Inside a plier handle, a strip spring 0.76 mm thick lies on a sheet floor 1.21 mm thick and has to be fastened to it at one point. The spring works at both ends, and together they pull it off the floor with up to 50 N at the fastening. This load comes and goes each time a lock is pressed or the handle folds.

The floor's other face is the outside of the folded tool: it rubs on the hand and on a nylon pouch, so nothing may stand out there. On the spring's side there is 5 mm free. Holes in both sheets can be made to suit. Expect water and salt. 60,000 a year.

Two thin sheets and a joint that is never opened call for a rivet. The made head goes on the spring's side, where there is room: 2.7 mm wide and 0.6 mm high, flat underneath to hold the strip down. The tail is set in a 2.4 mm countersink and ends flush with the outside of the floor, so nothing catches hand or pouch.

The shank is 1.5 mm, for 1.6 mm holes. At 50 N it carries 50 / 1.77 mm² = 28 MPa, so load does not decide the size. A small hole matters more, as it takes little from the spring's width.

It is cold headed in 304 stainless, which stays ductile enough for setting, and blackened.

The part in FreeCAD (millimetres):

```python
"""Spring rivet, drawn as set, with the outside of the floor at z = 0.

It is headed with a straight shank, about 2.5 mm long under the head, which fills both holes and the countersink when the tail is set.
"""

import FreeCAD as App
import Part
from FreeCAD import Vector

FRAME_T = 1.21
SPRING_T = 0.76
RIVET_PLAY = 0.1
SPRING_RIVET = (1.6, 2.4)
SPRING_HEAD = (2.7, 0.6)


def shank(hole):
    return (hole - RIVET_PLAY) / 2


def rivet(hole, head):
    r = shank(hole)
    seat = FRAME_T + SPRING_T
    sink = head / 2 - r
    tail = Part.makeCone(head / 2, r, sink)
    body = Part.makeCylinder(r, seat - sink, Vector(0, 0, sink))
    cap = Part.makeCylinder(SPRING_HEAD[0] / 2, SPRING_HEAD[1], Vector(0, 0, seat))
    return tail.multiFuse([body, cap])


result = rivet(*SPRING_RIVET)
Part.show(result)
```
